- Closes the front of a 5 kg fan tray and carries its handle, latches and control board.
- Datum: middle of the front face's lower edge; y right, z up.
- Wraps a steel pan 381 wide, floor underside at z 1.2, walls up to z 41.7. M3 screws at y ±183, z 18.7 and 34.2; three from below, 11.5 behind the face, at y 0 and ±120.
- Enters a mouth 385.1 × 44.6 with its sill at z 0. Foam strips need gaps of 1.0 on top and 0.65 at the ends.
- Handle: M4 at y ±58.5, z 21.8; 200 N pull, 9.6 N·m. A steel plate 18 × 30 × 3, spot-welded behind each foot, spreads the moment.
- Latch studs, 4 mm, at y ±172, z 7.5. Their 2 mm pawls swing down 6.2 to 8.2 behind the face, from 2 left to 13 right of the stud.
- Finger rings: 2.9 screws at y ±172, z 14.5 and 34.5.
- Board standoffs, 4.2 mm, at (−119, 24), (−43, 35), (17, 13), (85, 35), (153, 13); 3 mm lamps at (110, 24), (122, 24).
- 3,000 a year.

The gaps fix the outside at 383.8 × 43.6. I fold it as a shallow box from 1.2 mm galvanised steel, with flanges 17 deep that overlap the pan and stiffen the face. The two long flanges run on over the corners, so without welding only a notch about 3.6 mm square stays open at each, and behind it a slit 2.4 wide between the flanges, which the pan's wall all but covers.

The lower flange lies between pan and sill, so its three screws are countersunk flush. Its edge and those of the end flanges are milled to a 30° lead-in, 0.8 deep, because they meet the mouth first.

Each pawl gets a slot 3.7 × 15. That leaves 0.6 mm in front of the pawl, and 1.1 behind it for when the knob is pressed in. The slot's end also stops the pawl.

Three pads, 0.6 high, on the top flange pass the mouth with 0.4 of play and limit how far the foam is squeezed on the way in. Holes for the pan's screws are 3.7; the four in the face take up scatter in the bends. The three countersunk ones centre their screws and take up none, so those are tightened first.

The part in FreeCAD (millimetres):

```python
"""Front panel. Origin at the middle of the front face's lower edge; x points left, y up, z back into the tray.

The tray's own x points forward, and is FRONT_X at the front face.
"""

import math
import FreeCAD as App
import Part
from FreeCAD import Vector

T, BEND_R = 1.2, 1.2
BEND_OUT = BEND_R + T
M4_CLEAR = 4.5
LOOSE_HOLE, SIDE_PLAY = 3.7, 0.2  # they take up the scatter of the bends where two folded walls meet
FRONT_X = 206
PAN_HALF = 190.5
PANEL_SCREWS = [(s * 183, z) for s in (-1, 1) for z in (17.5, 33)]
FLOOR_SCREWS = [(194.5, y) for y in (-120, 0, 120)]
FLOOR_SCREW_HEAD = 5.2
PANEL_DEEP, PANEL_HALF, PANEL_H = 17, PAN_HALF + SIDE_PLAY + T, 43.6
PAD_X, PAD_L, PAD_W, PAD_H, PAD_R, PADS_Y = 195.5, 6, 2.5, 0.6, 0.5, (-187.5, 0, 187.5)
LEAD_IN, LEAD_IN_ANGLE = 0.8, 30  # on the edges that meet the bay's mouth
HANDLE_SPAN = 117
HANDLE_SCREWS = [(s * HANDLE_SPAN / 2, PANEL_H / 2) for s in (-1, 1)]
RING_Y = 172
RING_SCREWS_Z = (14.5, 34.5)
LATCH_Z = 7.5
KNOB_GAP = 0.5
STUD_HOLE = 4.3
SPACER_L = 5
PAWL_T = 2
PAWL_L = 13
PAWL_EDGE = 2
PAWL_PLAY = 0.6
PAWL_X = FRONT_X - T - SPACER_L - PAWL_T
SLOT_X, SLOT_W, SLOT_L = PAWL_X - KNOB_GAP - PAWL_PLAY, PAWL_T + KNOB_GAP + 2 * PAWL_PLAY, PAWL_EDGE + PAWL_L
SLOTS_Y = [s * RING_Y - PAWL_EDGE + SLOT_L / 2 for s in (-1, 1)]
STANDOFF_D = 4.2
STANDOFFS = [(-119, 24), (-43, 35), (17, 13), (85, 35), (153, 13)]
LAMPS, LAMP_HOLE = [(110, 24), (122, 24)], 3.3


def on_face(places):
    """Places (y, z) of the tray, as the front panel's own x and y."""
    return [(-y, z) for y, z in places]


def on_flange(places):
    """Places (x, y) of the tray, as the front panel's own x and z."""
    return [(-y, FRONT_X - x) for x, y in places]


def flange(at, out, up, width, reach, t=T, radius=BEND_R):
    """A right-angle bend with its wall. It leaves the outer face at `at` along `out`, and turns toward `up`."""
    outer = radius + t
    c = math.sqrt(0.5)
    side = out.cross(up)
    start = at - side * (width / 2)

    def point(x, y):
        return start + out * x + up * y

    profile = Part.Wire([
        Part.Arc(point(0, 0), point(outer * c, outer - outer * c), point(outer, outer)).toShape(),
        Part.LineSegment(point(outer, outer), point(outer, reach)).toShape(),
        Part.LineSegment(point(outer, reach), point(radius, reach)).toShape(),
        Part.LineSegment(point(radius, reach), point(radius, outer)).toShape(),
        Part.Arc(point(radius, outer), point(radius * c, outer - radius * c), point(0, t)).toShape(),
        Part.LineSegment(point(0, t), point(0, 0)).toShape(),
    ])
    return Part.Face(profile).extrude(side * width)


def bead(length, width, height, corner):
    """The swell of an emboss: a flat top with round corners, on walls of 45 degrees."""
    dx, dz = width + 2 * height, length + 2 * height
    foot = Part.makeBox(dx, height, dz, Vector(-dx / 2, -height, -dz / 2))
    body = Part.makeBox(dx, 2 * height, dz, Vector(-dx / 2, -height, -dz / 2))
    body = body.makeFillet(corner + height, [e for e in body.Edges if e.BoundBox.YLength > height])
    body = body.makeChamfer(height, [e for e in body.Edges if e.BoundBox.YMin > height / 2])
    return body.cut(foot)


def panel_holes():
    """Diameter and places of each kind of hole in the panel's face."""
    return [(M4_CLEAR, HANDLE_SCREWS), (STANDOFF_D, STANDOFFS), (STUD_HOLE, [(s * RING_Y, LATCH_Z) for s in (-1, 1)]),
            (LOOSE_HOLE, [(y, z + T) for y, z in PANEL_SCREWS]), (LAMP_HOLE, LAMPS + [(s * RING_Y, z) for s in (-1, 1) for z in RING_SCREWS_Z])]


half = PANEL_HALF - BEND_OUT
side_w = PANEL_H - 2 * BEND_OUT - 2 * T
long_w = 2 * (half - T)
panel = Part.makeBox(2 * half, side_w, T, Vector(-half, BEND_OUT + T, 0))
parts = [Part.makeBox(long_w, PANEL_H - 2 * BEND_OUT, T, Vector(-long_w / 2, BEND_OUT, 0))]
for s in (-1, 1):
    parts.append(flange(Vector(s * half, PANEL_H / 2, 0), Vector(s, 0, 0), Vector(0, 0, 1), side_w, PANEL_DEEP))
    parts.append(
        flange(Vector(0, PANEL_H / 2 + s * (PANEL_H / 2 - BEND_OUT), 0), Vector(0, s, 0), Vector(0, 0, 1), long_w, PANEL_DEEP)
    )
    # the long flanges run on over the corners
    parts.append(
        Part.makeBox(2 * PANEL_HALF, T, PANEL_DEEP - BEND_OUT - T,
                     Vector(-PANEL_HALF, PANEL_H / 2 + s * (PANEL_H - T) / 2 - T / 2, BEND_OUT + T))
    )
panel = panel.multiFuse(parts).removeSplitter()

# Pads that keep the top gaskets from being crushed; they pass the bay's mouth with 0.4 of play
pad = bead(PAD_L, PAD_W, PAD_H, PAD_R)
for x, z in on_flange([(PAD_X, y) for y in PADS_Y]):
    panel = panel.fuse(pad.translated(Vector(x, PANEL_H, z))).cut(pad.translated(Vector(x, PANEL_H - T, z)))

for d, places in panel_holes():
    for x, y in on_face(places):
        panel = panel.cut(Part.makeCylinder(d / 2, T, Vector(x, y, 0)))

# pawl slots
for x, z in on_flange([(SLOT_X + SLOT_W / 2, y) for y in SLOTS_Y]):
    panel = panel.cut(Part.makeBox(SLOT_L, T, SLOT_W, Vector(x - SLOT_L / 2, 0, z - SLOT_W / 2)))

for x, z in on_flange(FLOOR_SCREWS):
    at = Vector(x, 0, z)
    panel = panel.cut(Part.makeCylinder(LOOSE_HOLE / 2, T, at, Vector(0, 1, 0)))
    panel = panel.cut(Part.makeCone(FLOOR_SCREW_HEAD / 2, 0, FLOOR_SCREW_HEAD / 2, at, Vector(0, 1, 0)))

# Lead-ins on the bottom flange and on both end flanges
run = LEAD_IN / math.tan(math.radians(LEAD_IN_ANGLE))
wedge = Part.makePolygon([
    Vector(-PANEL_HALF, 0, PANEL_DEEP),
    Vector(-PANEL_HALF, 0, PANEL_DEEP - run),
    Vector(-PANEL_HALF, LEAD_IN, PANEL_DEEP),
    Vector(-PANEL_HALF, 0, PANEL_DEEP),
])
panel = panel.cut(Part.Face(wedge).extrude(Vector(2 * PANEL_HALF, 0, 0)))
for s in (-1, 1):
    wedge = Part.makePolygon([
        Vector(s * PANEL_HALF, 0, PANEL_DEEP),
        Vector(s * PANEL_HALF, 0, PANEL_DEEP - run),
        Vector(s * (PANEL_HALF - LEAD_IN), 0, PANEL_DEEP),
        Vector(s * PANEL_HALF, 0, PANEL_DEEP),
    ])
    panel = panel.cut(Part.Face(wedge).extrude(Vector(0, PANEL_H, 0)))

result = panel.removeSplitter()
Part.show(result)
```
